Design the main piece of a nut for a 16 x 5 right-hand ball screw: 3.175 mm balls run in it on a 16.6 mm circle, and it passes 1.5 kN of working thrust, 13.2 kN at standstill, to a housing with a 28 H7 bore. Its flange is 48 mm across, 10 mm thick, with flats 40 mm apart and six M5 screws on a 38 mm circle, at 90 and 270 degrees and 45 degrees either side of each. Measured from the flange's back and from one flat, it takes 10.05 mm round ball-return inserts at 17.3, 24 and 30.7 mm (232.5, 352.5 and 112.5 degrees), each midway between two turns of the track, an M6 grease fitting at 5 mm (112.5 degrees), and in each end a flush wiper 22.3 x 5 mm, locked by an M3 screw 3 mm in (0 degrees); 30,000 a year.

The balls need a hard track and the housing a true barrel. I turn the piece from tempered 31CrMoV9 and nitride it: with no quench the groove keeps its shape, so it can be turned to size and lapped. Barrel, at 27.99 mm, and seat are ground last, with an undercut for the wheel.

The raceway is a gothic arch of 1.7 mm radius, touching the balls at 45 degrees with 0.01 mm of play at each flank. A grease groove keeps them off the apex. Toward each 10.2 mm window a shallow vee takes the load off the balls before they reach its edge.

The 22.5 mm recesses at both ends seat the wipers and let the groove run out. At 42 mm long, the piece keeps 1.2 mm of steel between the last window and the front recess. The grease drilling narrows to 1.8 mm and shifts 1.5 mm forward, so it passes behind the rear wiper into the raceway.

The model, in CadQuery:

```python
"""Body."""

from math import cos, radians, sin, sqrt, tan
import cadquery as cq

SCREW_D, LEAD = 16, 5
BALL_D, BALL_CIRCLE = 3.175, 16.6
LENGTH = 42
BARREL_D = 28 - 0.01  # 28 g6, into the nut housing
FLANGE_D, FLANGE_T, FLATS = 48, 10, 40
BOLT_D, BOLT_CIRCLE, BOLT_STEP = 5.5, 38, 45  # for six M5 screws
CHAMFER, EDGE_BREAK, CORNER_R = 0.5, 0.3, 0.4
NECK_W, NECK_DEPTH, RELIEF_D = 2, 0.5, 33  # undercut between barrel and seat
RELIEF_DEPTH, RELIEF_R = 0.2, 1.5  # in the seat it is shallow
RECESS_D = 22.5
RECESS_DEPTH, BORE_D = 5, 17
SINK_D, SINK_DEPTH = 19.4, 0.7  # a countersink at each end of the bore blunts the helical land
ARCH_R, CONTACT_ANGLE, BALL_PLAY = 1.7, 45, 0.01  # gothic arch raceway; play along the axis at each flank
FLANK_ANGLE, ARCH_END = 30, 77  # the arch runs between these slopes; toward the bore the flank goes on straight
GROOVE_D, GROOVE_W = 20, 0.5  # a grease groove keeps the balls off the apex
RAMP = ((-10, -0.4), (18, 0.4), (68, -0.4))
RAMP_W = 1.4  # its floor
PORT_D, PORT_MOUTH_D, PORT_ANGLE = 6, 6.8, 112.5  # M6 x 1 lubricating port
PORT_DEPTH, PORT_DRILL_D, PORT_DRILL_DEPTH = 10, 5, 11.5  # 8 of full thread, and the tap's lead
OIL_WAY_D, OIL_WAY_Z = 1.8, 6.5  # it passes behind the wiper's recess into the raceway
SET_SCREW_D, SET_SCREW_IN = 3, 3  # M3, ISO 4029
WINDOW_D, WINDOW_Z, CIRCUITS = 10.2, 24, 3
PITCH_R = BALL_CIRCLE / 2
ARCH_OFFSET = (
    (ARCH_R - BALL_D / 2) * cos(radians(CONTACT_ANGLE)),
    (ARCH_R - BALL_D / 2) * sin(radians(CONTACT_ANGLE)) - BALL_PLAY,
)
NOSE_FLOOR = LENGTH - RECESS_DEPTH
RELIEF_RUN = sqrt(RELIEF_R**2 - (RELIEF_R - RELIEF_DEPTH) ** 2)
BOLT_ANGLES = [side + k * BOLT_STEP for side in (90, 270) for k in (-1, 0, 1)]
SET_SCREW_Z = (SET_SCREW_IN, LENGTH - SET_SCREW_IN)
WINDOWS = [(PORT_ANGLE + (k - 1) * 360 / CIRCUITS, WINDOW_Z + k * LEAD * (1 + 1 / CIRCUITS)) for k in (-1, 0, 1)]


def raceway_angle(z):
    """The angle at which the raceway passes height z. Each window is centred on the ridge between two turns."""
    return (WINDOWS[1][0] + 360 * (z - WINDOW_Z + LEAD / 2) / LEAD) % 360


def radial(angle, z, r=0):
    """A plane at radius r that looks away from the axis."""
    c, s = cos(radians(angle)), sin(radians(angle))
    return cq.Workplane(cq.Plane(origin=(r * c, r * s, z), xDir=(-s, c, 0), normal=(c, s, 0)))


def rims(*places):
    """Picks the round edges with these radii and heights."""
    return lambda e: e.geomType() == "CIRCLE" and any(
        abs(e.radius() - r) < 1e-4 and abs(e.Center().z - z) < 1e-4 for r, z in places
    )


def coil(section, turns=1):
    """A length of the screw's helix, with a section that is drawn as (radius, height)."""
    helix = cq.Wire.makeHelix(LEAD, turns * LEAD, PITCH_R)
    return section.sweep(cq.Workplane(obj=helix), isFrenet=True)


def arch(slope):
    """Radius and half width of the raceway where its flank has that slope."""
    return (
        PITCH_R - ARCH_OFFSET[0] + ARCH_R * sin(radians(slope)),
        -ARCH_OFFSET[1] + ARCH_R * cos(radians(slope)),
    )


RAMP_R = arch(CONTACT_ANGLE)[0] + (arch(CONTACT_ANGLE)[1] - RAMP_W / 2) / tan(radians(CONTACT_ANGLE))  # its floor, where it meets the arch


def raceway_section():
    """Two arcs with offset centres, which meet the ball at the contact angle."""
    low, middle, high = arch(FLANK_ANGLE), arch((FLANK_ANGLE + ARCH_END) / 2), arch(ARCH_END)
    mouth = low[1] + (low[0] - PITCH_R) * tan(radians(FLANK_ANGLE))
    return (
        cq.Workplane("XZ")
        .moveTo(PITCH_R, mouth)
        .lineTo(*low)
        .threePointArc(middle, high)
        .lineTo(GROOVE_D / 2, GROOVE_W / 2)
        .lineTo(GROOVE_D / 2, -GROOVE_W / 2)
        .lineTo(high[0], -high[1])
        .threePointArc((middle[0], -middle[1]), (low[0], -low[1]))
        .lineTo(PITCH_R, -mouth)
        .close()
    )


def lead_in():
    """A vee that sinks into the raceway toward a window, so that the balls leave and take their load on a ramp, clear of its edge."""
    height = RAMP_R - SCREW_D / 2 + 0.5
    half = RAMP_W / 2 + height * tan(radians(CONTACT_ANGLE))
    vee = [(0, -RAMP_W / 2), (0, RAMP_W / 2), (-height, half), (-height, -half)]
    lofts = []
    for start, end in zip(RAMP, RAMP[1:]):
        sections = []
        for k in range(5):
            angle, rise = (a + (b - a) * k / 4 for a, b in zip(start, end))
            c, s = cos(radians(angle)), sin(radians(angle))
            r, z = RAMP_R + rise, LEAD * (angle / 360 - 0.5)
            corners = [cq.Vector((r + x) * c, (r + x) * s, z + y) for x, y in vee]
            sections.append(cq.Wire.makePolygon(corners, close=True))
        lofts.append(cq.Solid.makeLoft(sections))
    return lofts[0].fuse(lofts[1])


barrel, flange, recess, bore, relief = BARREL_D / 2, FLANGE_D / 2, RECESS_D / 2, BORE_D / 2, RELIEF_D / 2
neck, floor, sink = barrel - NECK_DEPTH, FLANGE_T - RELIEF_DEPTH, SINK_D / 2
turn = coil(raceway_section()).rotate((0, 0, 0), (0, 0, 1), raceway_angle(0)).val()
ramp = lead_in()

body = (
    cq.Workplane("XZ")
    .moveTo(neck, floor)
    .lineTo(relief - RELIEF_RUN, floor)
    .tangentArcPoint((relief, FLANGE_T), relative=False)
    .lineTo(flange, FLANGE_T)
    .lineTo(flange, 0)
    .lineTo(recess, 0)
    .lineTo(recess, RECESS_DEPTH)
    .lineTo(sink, RECESS_DEPTH)
    .lineTo(bore, RECESS_DEPTH + SINK_DEPTH)
    .lineTo(bore, NOSE_FLOOR - SINK_DEPTH)
    .lineTo(sink, NOSE_FLOOR)
    .lineTo(recess, NOSE_FLOOR)
    .lineTo(recess, LENGTH)
    .lineTo(barrel, LENGTH)
    .lineTo(barrel, FLANGE_T + NECK_W)
    .lineTo(neck, FLANGE_T + NECK_W - NECK_DEPTH)
    .close()
    .revolve(360, (0, 0, 0), (0, 1, 0))
)
body = body.edges().filter(rims((flange, 0), (flange, FLANGE_T))).chamfer(CHAMFER)
body = body.edges().filter(rims((recess, 0), (recess, LENGTH), (barrel, LENGTH))).chamfer(EDGE_BREAK)
body = body.edges().filter(rims((neck, floor), (recess, RECESS_DEPTH), (recess, NOSE_FLOOR))).fillet(CORNER_R)

# Flats, with their edges broken
flats = (
    cq.Workplane("XY")
    .box(FLATS, 2 * FLANGE_D, FLANGE_T, centered=(True, True, False))
    .edges("|Y")
    .chamfer(EDGE_BREAK)
    .union(cq.Workplane("XY").box(RELIEF_D + 1, 2 * FLANGE_D, LENGTH + 1, centered=(True, True, False)))
)
body = body.intersect(flats)
body = (
    body.copyWorkplane(cq.Workplane("XY", origin=(0, 0, FLANGE_T)))
    .pushPoints([(BOLT_CIRCLE / 2 * cos(radians(a)), BOLT_CIRCLE / 2 * sin(radians(a))) for a in BOLT_ANGLES])
    .cskHole(BOLT_D, BOLT_D + 2 * EDGE_BREAK, 90)
)

# Raceway: turned to size, nitrided and lapped, as there is no thread grinder
turns = [turn.moved(cq.Location((0, 0, k * LEAD))) for k in range(LENGTH // LEAD)]
body = body.cut(cq.Workplane("XY").newObject(turns))
ramps = [
    ramp.moved(cq.Location((0, 0, z), (0, 0, 1), angle) * cq.Location((0, 0, 0), (1, 0, 0), flip))
    for angle, z in WINDOWS
    for flip in (0, 180)
]
body = body.cut(cq.Workplane("XY").newObject(ramps))
for angle, z in WINDOWS:
    body = body.cut(radial(angle, z).circle(WINDOW_D / 2).extrude(flange))
for z in SET_SCREW_Z:
    body = body.cut(radial(0, z).circle(SET_SCREW_D / 2).extrude(flange))

port = radial(PORT_ANGLE, FLANGE_T / 2, flange)
body = body.copyWorkplane(port).cskHole(PORT_D, PORT_MOUTH_D, 90, PORT_DEPTH)
body = body.copyWorkplane(port).hole(PORT_DRILL_D, PORT_DRILL_DEPTH)
body = body.copyWorkplane(radial(PORT_ANGLE, OIL_WAY_Z, flange)).hole(OIL_WAY_D, flange)

result = body
```
